Design the rear wall and floor of an indoor switch case, 1,067 long, 292 deep and 533 high; 1,500 a year. The unit weighs 69 kg and hangs from this wall. Datum: rear lower left corner, x right, z up, mm.

- End walls: 6.3 screws 12 from each end, z 60, 174, 431, 522. Hooks, same lines: M6, z 309, 342.
- Top wall: lip behind, six more screws at z 522, pitch 149.
- Pan, M6: (358, 40), (358, 495), (353, 368), (890, 370).
- Clamps, M6, z 84: x 32.5, 59.5; 819.5, 846.5.
- Bus throat: 150 × 122, centre (958, 236), three phases together.
- Liner rivet: 4 mm, (913, 314).
- Earth lugs: M6 square necks, (270, 101), (270, 361).
- Door: lower edge z 34; front screws x 12, 48, 1,055 at z 18, and x 372, 408 at z 10.4.
- Floor: 3 in conduit, x 130, 150 from the rear.

Wall, floor and a front flange come from one 1.52 mm DC01 sheet, laser cut and folded twice, so the lower edges need no seam. At 1,500 a year a press tool isn't needed. Powder coat suits indoor use, but it insulates: with coat under the earth lugs, the case's earth couldn't be relied on. So 46 × 26 of the wall's inner face is masked at each lug before coating, from x 238 to 284 and centred on the bolt's height; this clears the 42 × 22 lug by 2 all round. Joint compound, spread over the whole bare patch as the lug goes on, keeps it from rusting. The busway's earth reaches the case through a spring bolted inside the throat, which is coated with this part, so the throat's designer is asked to mask 40 × 22 there, under the spring's 36 × 18 foot.

The front flange stands 46 high, so the door overlaps it by 12. The wall stops 3 short of the case's top, which leaves room for the top wall's fold.

One opening, 146 × 118, takes all three phases; separate holes would close a steel ring round each and heat it. The throat is welded round it.

Holes follow their fastenings: 7 mm for clearance, 5 mm where a screw forms its thread in this sheet, 8.7 mm for clinch nuts at the left clamp. Square 6.6 mm holes stop the earth bolts turning.

The conduit knockout is three cut arcs, 91 across, held by three webs about 2.4 mm wide. There are also six 6 mm spare holes.

The model, in OpenSCAD:

```openscad
// Body.

$fn = 96;
eps = 0.01;

SHEET = 1.52;
HEAVY = 1.9;
PILOT = 5;
CLEAR = 7;
CLINCH = 8.7;
LENGTH = 1067;
DEPTH = 292;
HEIGHT = 533;
LIP = 22;
EDGE = 12;
FRAME = 46;  // return flange round the door opening
FRAME_SCREW_Z = 18;
LIP_XS = [for (i = [0:7]) EDGE + i * (LENGTH - 2 * EDGE) / 7];
END_XS = [EDGE, LENGTH - EDGE];
LIP_Z = HEIGHT - LIP / 2;
END_SCREW_ZS = [60, 174, 431];
// Places on the back and front walls are [x, z].
LINER_RIVET = [913, 314];
SPARE_HOLES = [
    for (x = [815, 840], z = [344, 380]) [x, z],
    [328, 368],
    [358, 270]
];
EARTH_BOLTS = [[270, 101], [270, 361]];  // inner face masked from coating at each, 46 x 26, x 238 to 284
NECK_HOLE = 6.6;
KNOCKOUT = [130, 150];
KNOCKOUT_D = 91;  // for 3 in conduit
RAIL_Z = 150;
RAIL_H = 149;
HOOK_SCREWS = [9, 42];
RAIL_PLAY = 1;
CLAMP_XS = [46, 833];
CLAMP_HOLES = [[-13.5, -66], [13.5, -66]];
HOOK_Z = RAIL_Z + RAIL_H + RAIL_PLAY;
SHROUD = [958, 236];
SHROUD_W = 150;
SHROUD_H = 122;
SHROUD_R = 8;
PAN_SCREWS = [[358, 40], [358, 495], [353, 368], [890, 370]];
DOOR_H = 465;
DOOR_WASHER = 2;
DOOR_X = 30;
DOOR_FOOT = (HEIGHT - DOOR_H) / 2;
HINGE_REACH = DOOR_X - EDGE;
STAY_SHOULDER = 10;
WASHER = 1.6;
HINGE_DROP = DOOR_FOOT - DOOR_WASHER - FRAME_SCREW_Z;
STAY = [DOOR_X + 360, DOOR_FOOT - WASHER - STAY_SHOULDER + DOOR_WASHER];

END_SCREWS = [for (x = END_XS, z = END_SCREW_ZS) [x, z]];
LIP_SCREWS = [for (x = LIP_XS) [x, LIP_Z]];
FRAME_SCREWS = [for (x = END_XS) [x, FRAME_SCREW_Z]];
HINGE_SCREW = [2 * DOOR_X - EDGE, FRAME_SCREW_Z];
STAY_SCREWS = [for (x = [-HINGE_REACH, HINGE_REACH]) STAY + [x, -HINGE_DROP]];
HOOK_HOLES = [for (x = END_XS, z = HOOK_SCREWS) [x, HOOK_Z + z]];
CLAMPS = [for (x = CLAMP_XS) [x, RAIL_Z]];
STANDOFFS = concat(PAN_SCREWS, [for (p = CLAMP_HOLES) CLAMPS[1] + p]);

module holes(d, points) {
    for (p = points)
        translate(p) circle(d = d);
}

// Cuts a drawing in x and z through the upright wall whose rear face is at y.
module through_wall(y) {
    translate([0, y + SHEET + eps, 0])
        rotate([90, 0, 0])
            linear_extrude(SHEET + 2 * eps)
                children();
}

// Section of the trough, drawn in by inset and open at the top.
module trough(inset) {
    hull() {
        for (y = [2 * SHEET, DEPTH - 2 * SHEET])
            translate([y, 2 * SHEET]) circle(r = 2 * SHEET - inset);
        translate([inset, HEIGHT - 3 * SHEET])
            square([DEPTH - 2 * inset, SHEET + inset]);
    }
}

// Sheet folded into back, floor and front flange.
module bent() {
    rotate([90, 0, 90])
        linear_extrude(LENGTH)
            difference() {
                trough(0);
                trough(SHEET);
                translate([DEPTH - 2 * SHEET, FRAME])
                    square([3 * SHEET, HEIGHT]);
            }
}

// A round-ended arc about the origin.
module bow(radius, start, sweep, width) {
    polygon(concat(
        [for (a = [0:sweep])
            (radius + width / 2) * [cos(start + a), sin(start + a)]],
        [for (a = [0:sweep])
            (radius - width / 2) * [cos(start + sweep - a), sin(start + sweep - a)]]
    ));
    for (a = [start, start + sweep])
        rotate(a) translate([radius, 0]) circle(d = width);
}

module shroud_opening() {
    r = SHROUD_R - HEAVY;
    translate(SHROUD)
        offset(r = r)
            square([SHROUD_W - 2 * HEAVY - 2 * r, SHROUD_H - 2 * HEAVY - 2 * r], center = true);
}

difference() {
    bent();

    // back
    through_wall(0) {
        shroud_opening();
        for (p = EARTH_BOLTS)
            translate(p) square(NECK_HOLE, center = true);
        holes(CLEAR, concat(END_SCREWS, [LIP_SCREWS[0], LIP_SCREWS[7]], HOOK_HOLES, STANDOFFS));
        holes(PILOT, [for (i = [1:6]) LIP_SCREWS[i]]);
        holes(CLINCH, [for (p = CLAMP_HOLES) CLAMPS[0] + p]);
        holes(6, SPARE_HOLES);
        holes(4.1, [LINER_RIVET]);
    }

    // front flange
    through_wall(DEPTH - SHEET) {
        holes(CLEAR, FRAME_SCREWS);
        holes(PILOT, concat([HINGE_SCREW], STAY_SCREWS));
    }

    // knockout in the floor
    translate([KNOCKOUT[0], KNOCKOUT[1], -eps])
        linear_extrude(SHEET + 2 * eps)
            for (start = [0, 120, 240])
                bow(KNOCKOUT_D / 2 - SHEET / 2, start, 115, SHEET);
}
```
